Needed 1,500 times a year: a bar that presses two equal syringe barrels, 6 to 41 mm in diameter, into the 90° vees of a pump's holder, and that the user may turn over to suit large or small ones. From the point where the clamp screw's axis meets the holder's top, the vees lie 28 mm to either side with their roots 15.5 mm down, and the barrel flanges begin 27 mm along them; the screw holds the bar on a shoulder 7.5 mm in diameter and 2.3 mm long, between a 9 mm collar and a 12 mm nut that sinks into the holder, and pulls with up to 300 N. Four push-in rubber bumpers, with necks 4 mm in diameter and 2 mm long, heads 2.3 mm high and barbed tips that stand out 1.5 mm beyond the necks, are to touch the small barrels, and the bar, which is wiped with ethanol, may sweep 67 mm from the axis as it swivels.

One bar has to reach over a 41 mm barrel and also down to a 6 mm one, whose top lies 8.3 mm below the holder's top. An M-shaped strip does both: its two ridges rise 13 mm over the vees, with 45° sides.

Ridges up, the sides straddle the barrels. With the centre down on the holder they could reach a diameter of (15.5 + 17.6) / √2 = 23.4 mm. But the bumpers' tips hang below the ridges, 13 - 1.5 = 11.5 mm above the centre's underside, and meet the top of any barrel under 2 × (17.6 - 11.5) / (√2 - 1) = 29 mm before the sides do, so this side serves from 30 mm and the other side below that. Turned over, the ridges enter the vees, and two bumpers 34 mm apart press on each small barrel.

It is laser cut from steel, bent and painted. The 2 mm sheet suits the bumpers' necks and leaves 0.3 mm of play on the shoulder, whose hole is 7.8 mm, so the bar swivels. Bending peaks at that hole: 150 N × 28 mm / 29.5 mm³ = 142 MPa; 1 mm sheet would see four times that and yield.

The bar is 52 mm wide, which keeps it 1 mm off the flanges. A 12 mm window crosses each ridge.

The model, in build123d:

```python
"""Clamp bar."""

from build123d import *

VEE_Y = 28
CLAMP_W = 52
CLAMP_T = 2
CLAMP_R = 2
CLAMP_RISE = 13
RIDGE_W = 10
CLAMP_DROP = 10
WINDOW_W, WINDOW_REACH, BUMPER_X, BUMPER_HOLE = 12, 5.5, 17, 4
CLAMP_SHOULDER = (7.5, 2.3)
DOWN = (Align.CENTER, Align.CENTER, Align.MAX)
CUT = Mode.SUBTRACT
X = Vector(1, 0, 0)


def block(x, y, z, mode=Mode.ADD):
    """A box between two values of each of x, y and z."""
    with Locations((sum(x) / 2, sum(y) / 2, sum(z) / 2)):
        Box(*(abs(b - a) for a, b in (x, y, z)), mode=mode)


def drilled(d, depth, *places):
    with Locations(*places):
        Cylinder(d / 2, depth, align=DOWN, mode=CUT)


def clamp_line():
    """Corners of the clamp bar's middle line in y and z, from the centre outward."""
    z, ridge = CLAMP_T / 2, CLAMP_T / 2 + CLAMP_RISE
    return [(VEE_Y - RIDGE_W / 2 - CLAMP_RISE, z), (VEE_Y - RIDGE_W / 2, ridge), (VEE_Y + RIDGE_W / 2, ridge), (VEE_Y + RIDGE_W / 2 + CLAMP_DROP, ridge - CLAMP_DROP)]


line = clamp_line()
with BuildPart() as bar:
    with BuildLine(Plane.YZ) as path:
        FilletPolyline((0, CLAMP_T / 2), *line, radius=CLAMP_R + CLAMP_T / 2)
    with BuildSketch(Plane.XZ):
        Rectangle(CLAMP_W, CLAMP_T, align=(Align.CENTER, Align.MIN))
    sweep(path=path.wire())
    fillet(bar.faces().sort_by(Axis.Y)[-1].edges().sort_by(SortBy.LENGTH)[:2], 2)
    with BuildSketch(*[Plane((0, y, z), X, (0, s, 1)) for s, (y, z) in ((-1, line[1]), (1, line[2]))]):  # window across the ridge
        RectangleRounded(WINDOW_W, 2 * WINDOW_REACH, 2)
    extrude(amount=2, both=True, mode=CUT)
    block((-WINDOW_W / 2, WINDOW_W / 2), (line[1][0], line[2][0]), (0, 20), CUT)
    drilled(BUMPER_HOLE, 20, *[(x, VEE_Y, 20) for x in (-BUMPER_X, BUMPER_X)])
    mirror(about=Plane.XZ)
    Hole(CLAMP_SHOULDER[0] / 2 + 0.15)

result = bar.part
```
